An actuator's rod has to be pinned to a lever on the customer's machine. The lever ends in a tongue that needs a 32 mm gap; its end radius is 30 mm, and the pin is 25 mm. The lever swings on the pin as the rod moves.

On the rod's side there is an M24 x 1.5 stud with a 12 mm thick lock nut on it. The stud stands 15 mm beyond the nut's face, which is your datum; your part seats there. The pin's angle about the rod differs between machines, so the fitter must be able to set it and then lock it.

Thrust is 13.6 kN peak, push and pull, for 500,000 cycles at half of that, with up to 100 N across the rod. Dust and oil mist. We make 300 a year.

A swinging pin and half a million load changes call for steel: C45, phosphated so that it holds oil. I mill it from solid; 300 a year don't pay for a forging die.

The base is 16 mm thick and threaded right through. It takes the stud's full 15 mm, and the stud's end stays 1 mm short of the gap. Since the thread is the only link, the fork turns to any angle before the nut locks it.

The pin sits 49 mm from the datum, so the tongue has 33 mm for its 30 mm radius. The body is 54 mm square with round ends about the pin, which makes each lug 11 mm thick. Pin pressure is 13,600 / (2 x 11 x 25) = 25 MPa, and the lugs beside the bore see 13,600 / (2 x 11 x 29) = 21 MPa.

The pin bore is reamed while the block is still solid, and the gap is milled afterwards. Both lugs are then in line.

CAD program (build123d, mm):

```python
"""Fork."""

from build123d import *

EDGE = 0.5  # chamfer of edges, and lead-in
STUD_D = 24
FORK_W, FORK_GAP, FORK_BASE, FORK_PIN_Z, FORK_PIN_D = 54, 32, 16, 49, 25
UP = (Align.CENTER, Align.CENTER, Align.MIN)
DOWN = (Align.CENTER, Align.CENTER, Align.MAX)
FLIP = Rot(180, 0, 0)
MOTOR_SIDE = Rot(0, -90, 0)


def drilled(d, depth):
    Cylinder(d / 2, depth, align=DOWN, mode=Mode.SUBTRACT)


def lug_outline(plane, radius, pin_z, foot):
    """A lug seen along its pin: straight sides from its foot, and a round end."""
    with BuildSketch(plane) as sketch:
        with Locations((0, pin_z)):
            Circle(radius)
            Rectangle(2 * radius, pin_z - foot, align=(Align.CENTER, Align.MAX))
    return sketch.sketch


with BuildPart() as fork:
    extrude(lug_outline(Plane.YZ, FORK_W / 2, FORK_PIN_Z, 0), FORK_W / 2, both=True)
    with Locations((0, 0, FORK_BASE)):
        Box(FORK_GAP, FORK_W, FORK_PIN_Z + FORK_W, align=UP, mode=Mode.SUBTRACT)
        drilled(STUD_D, FORK_BASE)
    with Locations(Pos(-FORK_W / 2, 0, FORK_PIN_Z) * MOTOR_SIDE, Pos(FORK_W / 2, 0, FORK_PIN_Z) * MOTOR_SIDE * FLIP):  # for a 25 mm pin
        drilled(FORK_PIN_D, FORK_W / 2)
        Cone(FORK_PIN_D / 2, FORK_PIN_D / 2 + EDGE, EDGE, align=DOWN, mode=Mode.SUBTRACT)

result = fork.part
```
